At four places in our home battery an M8 stud carries live bars in front of earthed sheet steel. I need the insulator that holds the stud.

The stud is brass. Its round contact seat, 14.8 mm across, must lie 22.5 mm from the steel. Below the seat it has a hexagon, 15 mm across flats and 5 mm high, whose underside is 9 mm below the seat. Bars up to 38 mm wide are clamped on the seat by a nut, which is undone in service, so the insulator must take the torque.

The steel has two M4 nuts, 19 mm either side of the stud's axis. At the tightest place a steel channel stands 29.5 mm from the axis along that line. Across it, the flat steel reaches 12 mm one way and 13 mm the other.

Up to 58.4 V and 150 A. Keep 3 mm through air and 4 mm along surfaces. 8,000 a year.

The part must insulate, resist the nut's torque and not loosen. I mould it from flame-retardant, glass-filled nylon directly round the stud.

The hexagon keeps the stud from turning, and 3 mm of nylon over its corners keeps it from pulling out. The brass seat stands 1 mm proud of the moulding. The nut therefore clamps the bars against brass, and no nylon creeps under the load.

The body is 22 mm across and hollow from below to a depth of 10.5 mm. That leaves 3 mm under the stud and side walls of about 3 mm round the hollow. A solid block would sink and hold voids.

The foot is 50 x 24 x 3 mm. It carries both M4 screws and stays 4.5 mm from the channel. From the seat down the body to the nearest screw's washer is about 25 mm along the surface, where 4 is asked. A 38 mm bar passes 16 mm above the screw heads.

The model, in CadQuery:

```python
"""Post. Insulator moulded round the stud, hollow from below."""

import math

import cadquery as cq

RIGHT, LEFT = -1, 1
SIDES = (RIGHT, LEFT)
CLEAR = {3: 3.4, 4: 4.5, 6: 6.6, 8: 9}
POST_H, POST_D, POST_FOOT, POST_FOOT_T, POST_SCREW_PITCH = 22.5, 22, (50, 24), 3, 38
POST_WALL, POST_TAPER, POST_FOOT_R, SEAT_PROUD = 2.8, 0.4, 6, 1
STUD_COLLAR = 15
STUD_ROOT = 9
STUD_HEX_H = 5


def round_piece(points):
    """Radii and heights of a round piece."""
    return cq.Workplane("XZ").polyline(points).close().revolve(360, (0, 0, 0), (0, 1, 0))


def make_stud_seat():
    """Round seat of the stud; the hexagon under it is keyed and anchored in the post."""
    r, root = STUD_COLLAR / 2, POST_H - STUD_ROOT
    plane = cq.Workplane("XY", origin=(0, 0, root))
    seat = plane.circle(r - 0.1).extrude(STUD_ROOT)
    hexagon = plane.polygon(6, STUD_COLLAR / math.cos(math.pi / 6)).extrude(STUD_HEX_H)
    return seat.union(hexagon)


r, top, floor = POST_D / 2, POST_H - SEAT_PROUD, POST_H - STUD_ROOT - POST_FOOT_T

foot = (
    cq.Workplane("XY")
    .placeSketch(cq.Sketch().rect(*POST_FOOT).vertices().fillet(POST_FOOT_R))
    .extrude(POST_FOOT_T, taper=1)
)
body = (
    round_piece([(0, POST_FOOT_T), (r, POST_FOOT_T), (r - POST_TAPER, top), (0, top)])
    .edges(">Z")
    .fillet(1)
)
hollow = (
    round_piece([(0, 0), (r - POST_WALL, 0), (r - POST_WALL - POST_TAPER, floor), (0, floor)])
    .edges(">Z")
    .fillet(POST_WALL / 2)
)
screw_holes = (
    cq.Workplane("XY")
    .pushPoints([(i * POST_SCREW_PITCH / 2, 0) for i in SIDES])
    .circle(CLEAR[4] / 2)
    .extrude(5, both=True)
)

post = (
    foot.union(body)
    .edges("%CIRCLE")
    .edges(cq.selectors.RadiusNthSelector(-1))
    .fillet(POST_WALL / 4)
    .cut(hollow)
    .cut(make_stud_seat())
    .cut(screw_holes)
)

result = post
```
